We need the threaded block that a bolt pulls on inside a slotted steel channel. Datum: bolt axis and block underside; x across the channel when locked, y along it.

- Channel: mouth 17.4 mm, walls 27.95 apart. Steel lips 1.9 thick point down at x = ±9.65. The block enters lengthwise, turns 90° clockwise and must stop there unaided.
- Height: under 8.1 mm.
- Bolt: 1/4-20 UNC, inserted blind from above. 7 N m gives 5.5 kN of pull. Slip along the lips: 1 kN.
- Spring: arrives finished, cannot take heat, must never come off. Its 1.0 mm wire leg runs at x = 6.8 from y = −7.15 to −3.26, centre 1.1 up, then cranks down at 45° (centreline bends R2) to lie under the block at y = 0. The coil beside it reaches 6.5 mm from (−0.4, 0).

Indoors, some condensation. 500,000 a year.

The teeth must cut steel lips, and half a million blocks rule out milling them. So I coin S235 cold, tap it, mask the spring's slot, case harden the rest and zinc plate it.

The block is 27.4 × 14.3 × 7.9 mm. Two opposite corners are cut back 13° and rounded to R5.5 to sweep past the walls; the sharp pair stops the turn at 92°. Grooves centred on the lips carry five staggered teeth each, against slip. A 7.6 mm countersink guides the bolt.

Bending beside the hole reaches about 270 MPa at 5.5 kN, above S235's 235, so the quenched core's strength must be proved.

The wire lies in a coined slot, 1.3 mm wide at the mouth before its R0.2 rims and 1.6 deep, with 5° of draft. Its end ramp matches the crank and locates the spring. Peening closes the walls to 0.4 mm under the wire without heat. A hard case would crack there, so stop-off paste keeps the carbon out of the slot and out of a 5 mm wide strip of the underside along it. A peening trial must still show that the quenched core closes on the wire without cracks. The dents are 3 mm across overall, which clears the coil by 0.2 mm.

CAD program (FreeCAD, mm):

```python
"""Nut."""

import FreeCAD as App
import Part
from FreeCAD import Vector
from math import radians, sqrt, tan

CHANNEL_WALL = 1.9
MOUTH = 17.4
LENGTH, WIDTH, THICK = 27.4, 14.3, 7.9
END_RELIEF, CORNER_R = 13, 5.5  # two corners are cut back and rounded for the quarter turn; the sharp ones stop it
THREAD_D = 6.35
SINK_D = 7.6
GROOVE_X = (MOUTH + CHANNEL_WALL) / 2  # under the lips
GROOVE_W, GROOVE_DEPTH, GROOVE_DRAFT = 3.1, 2.3, 10
RIM_R, ROOT_R = 1.1, 0.3
INNER_TEETH, OUTER_TEETH, TOOTH_PITCH, TOOTH_ANGLE = 3, 2, 6.35, 80
SLOT_X, SLOT_DEPTH = 6.8, 1.6
SLOT_W, SLOT_DRAFT, SLOT_R = 1.3, 5, 0.2  # mouth, draft and radii for the coining rib
PEEN_Y, PEEN_L, PEEN_GAP, PEEN_BITE = -5, 2.8, 0.4, 0.02  # the slot's walls are peened tight round the spring's leg
DENT_SPACING, DENT_DEPTH = 3, 1.2  # the edges of the forked peening punch go past the wire's centre
WIRE_D = 1.0
CRANK_R, CRANK_ANGLE = 2, 45  # the leg steps down out of the slot, whose ramped end stops it
LEG_Z = SLOT_DEPTH - WIRE_D / 2
SLOT_END = -(CRANK_R - WIRE_D / 2) * tan(radians(CRANK_ANGLE / 2))  # the crank's back lies on it, which centres the coil on the thread


def prism(points, along):
    """The polygon through the points, extruded."""
    return Part.Face(Part.makePolygon(points + points[:1])).extrude(along)


def plate():
    """The nut's outline in plan, at full thickness."""
    half = [(LENGTH / 2 - WIDTH / 2 * tan(radians(END_RELIEF)), -WIDTH / 2), (LENGTH / 2, 0), (LENGTH / 2, WIDTH / 2)]
    points = [Vector(x, y, 0) for x, y in half] + [Vector(-x, -y, 0) for x, y in half]
    body = prism(points, Vector(0, 0, THICK))
    upright = [e for e in body.Edges if abs(e.CenterOfMass.z - THICK / 2) < 1e-6]
    return body.makeFillet(CORNER_R, [e for e in upright if e.CenterOfMass.x * e.CenterOfMass.y < -1])


def furrow(width, depth, draft, rim_r, root_r, length):
    """A coined furrow under z = 0, from y = 0 to -length, with sloping walls and round edges."""
    half = [(width / 2 - depth * tan(radians(draft)), -depth), (width / 2, 0), (width, 0), (width, rim_r)]
    points = [Vector(x, 0, z) for x, z in half] + [Vector(-x, 0, z) for x, z in reversed(half)]
    room = prism(points, Vector(0, -length, 0))
    rims = [e for e in room.Edges if e.Length > length / 2
            and abs(e.CenterOfMass.z) < 1e-6 and abs(e.CenterOfMass.x) < 0.75 * width]
    room = room.makeFillet(rim_r, rims)
    roots = [e for e in room.Edges if e.Length > length / 2 and abs(e.CenterOfMass.z + depth) < 1e-6]
    return room.makeFillet(root_r, roots)


def groove():
    """The room for one channel lip, under z = 0, with staggered teeth whose crests fall at 45 degrees."""
    flank = GROOVE_DEPTH * tan(radians(TOOTH_ANGLE / 2))
    room = furrow(GROOVE_W, GROOVE_DEPTH, GROOVE_DRAFT, RIM_R, ROOT_R, 2 * WIDTH)
    room = room.translated(Vector(0, WIDTH, 0))
    for side, count in ((-1, INNER_TEETH), (1, OUTER_TEETH)):
        for i in range(count):
            crest = Vector(side * GROOVE_W / 2, (i - (count - 1) / 2) * TOOTH_PITCH, 0)
            points = [
                crest,
                crest + Vector(side * GROOVE_DEPTH, -side * flank, 0),
                crest + Vector(side * GROOVE_DEPTH, side * flank, 0),
            ]
            room = room.cut(prism(points, Vector(-side, 0, -1) * (2 * GROOVE_DEPTH)))
    return room


def slot():
    """The room for the spring's leg, over z = 0: open at the nut's side, and ending in a ramp."""
    room = furrow(SLOT_W, SLOT_DEPTH, SLOT_DRAFT, SLOT_R, SLOT_R, WIDTH)
    room = room.rotated(Vector(0, 0, 0), Vector(0, 1, 0), 180).translated(Vector(SLOT_X, 0, 0))
    profile = [(SLOT_END, 0), (WIDTH, 0), (SLOT_END - THICK / tan(radians(CRANK_ANGLE)), THICK)]
    ramp = prism([Vector(SLOT_X - SLOT_W, y, z) for y, z in profile], Vector(2 * SLOT_W, 0, 0))
    foot = Vector(SLOT_X, SLOT_END, 0)
    ramp = ramp.makeFillet(CRANK_R - WIRE_D / 2, [e for e in ramp.Edges if (e.CenterOfMass - foot).Length < 1e-6])
    return room.cut(ramp)


def coined_nut():
    room = groove().translated(Vector(GROOVE_X, 0, THICK))
    nut = plate().cut(room)
    nut = nut.cut(room.rotated(Vector(0, 0, 0), Vector(0, 0, 1), 180))
    return nut.cut(slot())


def open_nut():
    """The nut before the spring is peened in."""
    nut = coined_nut().cut(Part.makeCylinder(THREAD_D / 2, THICK))
    return nut.cut(Part.makeCone(0, SINK_D / 2, SINK_D / 2, Vector(0, 0, THICK - SINK_D / 2)))


def both_sides(shape):
    """The shape and its mirror image across the slot."""
    return [shape, shape.mirror(Vector(SLOT_X, 0, 0), Vector(1, 0, 0))]


def across(x, z):
    """A point on the near end of the peened length, with x from the slot's middle."""
    return Vector(SLOT_X + x, PEEN_Y - PEEN_L / 2, z)


blank = open_nut()
along = Vector(0, PEEN_L, 0)

grip_r = WIRE_D / 2 - PEEN_BITE
grip_top = across(sqrt(grip_r**2 - (DENT_DEPTH - LEG_Z) ** 2), DENT_DEPTH)
grip_end = across(PEEN_GAP / 2, LEG_Z - sqrt(grip_r**2 - (PEEN_GAP / 2) ** 2))
sides = Part.makePolygon([
    grip_end,
    across(PEEN_GAP / 2, 0),
    across(DENT_SPACING / 2, 0),
    across(DENT_SPACING / 2, DENT_DEPTH),
    grip_top,
])
grip = Part.Arc(grip_top, across(grip_r, LEG_Z), grip_end).toShape()
lip = Part.Face(Part.Wire(sides.Edges + [grip])).extrude(along)
nut = blank.multiFuse(both_sides(lip)).removeSplitter()

dent_w = (nut.Volume - blank.Volume) / (PEEN_L * DENT_DEPTH)  # the dents give the lips their metal
dent = prism([
    across(DENT_SPACING / 2 - dent_w, 0),
    across(DENT_SPACING / 2, 0),
    across(DENT_SPACING / 2, DENT_DEPTH),
], along)  # bevelled toward the wire
for tool in both_sides(dent):
    nut = nut.cut(tool)

result = nut
Part.show(result)
```
